- Guides one of the two upright posts of a sprung castor, on a welded truck frame.
- Datum: the underside of the frame's 20 mm plate, 303 mm above the floor. The plate has a 22.25 mm hole for the guide.
- Post: 16 mm across. It slides 5 mm down and 10 mm up; its partner stands 76 mm away on the same carrier.
- Below: a spring, 30 mm outside, presses on the guide 100 mm under the plate. A tube of 20 mm outside and 17 mm inside strikes there as the hard stop, with up to 1.5 kN.
- Above: a 24 mm washer on the post comes down level with the plate's top face, and ends the downward travel.
- The castor also pushes sideways at the floor.
- Dusty floor air; the post needs regular greasing. 1,200 a year.

Sideways push at the floor acts 200 mm below the guide, so the post needs a long hold. The guide uses all the height there is: 100 mm below the plate and 20 mm through it, 120 mm of bore for a 16 mm post.

It is turned from S355 bar, which welds well to the frame. A 22 mm spigot centres it in the plate's hole, and the shoulder of the 30 mm body seats against the underside, so the spring's push goes into the plate and not only into the weld. The lower face, 30 mm across, is the seat for both spring and stop tube.

The bore is 16.5 mm. Two guides welded 76 mm apart are never quite parallel, and the 0.5 mm of play keeps the pair from binding. An M6 thread, 53 mm below the plate, takes a grease nipple.

The part in CadQuery (millimetres):

```python
"""Post guide."""

import cadquery as cq

DECK_Z = 303
DECK_T = 20
POST_D = 16
POST_GUIDE = (30, 100)
GUIDE_SPIGOT = 22
NIPPLE_Z = 250
POST_PLAY = 0.5  # takes up the scatter of the welded guides

POST_BORE = POST_D + POST_PLAY

guide = (
    cq.Workplane("XY")
    .circle(POST_GUIDE[0] / 2)
    .extrude(-POST_GUIDE[1])
    .faces(">Z")
    .workplane()
    .circle(GUIDE_SPIGOT / 2)
    .extrude(DECK_T)
    .faces(">Z")
    .workplane()
    .hole(POST_BORE)
    .faces("<Z or >Z")
    .edges()
    .chamfer(0.5)
)

nipple_hole = (
    cq.Workplane("YZ", origin=(-POST_GUIDE[0] / 2, 0, NIPPLE_Z - DECK_Z))
    .circle(6 / 2)
    .extrude(POST_GUIDE[0] / 2)
)

result = guide.cut(nipple_hole)
```
